What it does: seals the joint between a hot metal plate and the plastic wall round a tube heater's block, so that spilt water or ethanol stays above.

- Datum: middle of the plate's flange, on its upper face.
- Flange: 84×54, corners 4.5; a raised pad of 77×47, corners 1, stands in its middle.
- Plastic wall: its flat end is a ring 77.6×47.6 inside and 80.8×50.8 outside, and stops 2 mm above the flange.
- The plate is pulled up by four M3 fixings through a thin sheet, so the closing force must stay low, about 40 N.
- Plate at about 100 °C for hours, and about 121 °C if the controller fails.
- It must stay in place while the plate is fitted from below.
- 3,000 a year.

The heat calls for silicone, and the low closing force for closed-cell sponge: solid rubber would need far more to give by the same amount. The sheet is 3 mm thick and is squeezed by a third, to 2 mm, which takes up unevenness in a moulded wall.

A frame the full size of the flange, 84 x 54 mm outside and 77 x 47 mm inside, is 3.5 mm wide. The 1.6 mm wall lands within it, with 0.3 mm to spare inside and 1.6 mm outside. The raised pad locates it, and an adhesive back holds it during fitting.

At about 0.1 MPa the ring of contact, some 410 mm², pushes back with 41 N. One flat thickness lets it be cut on a steel-rule die, which costs much less than a rubber mould.

The part in CadQuery (millimetres):

```python
"""Bay gasket."""

import cadquery as cq

WAIST = (77, 47, 1)
PLATE = (84, 54, 4.5)
GASKET_T = 3
outer = PLATE
inner = WAIST
thickness = GASKET_T

opening = (
    cq.Workplane("XY")
    .rect(inner[0], inner[1])
    .extrude(thickness)
    .edges("|Z")
    .fillet(inner[2])
)

result = (
    cq.Workplane("XY")
    .rect(outer[0], outer[1])
    .extrude(thickness)
    .edges("|Z")
    .fillet(outer[2])
    .cut(opening)
)
```
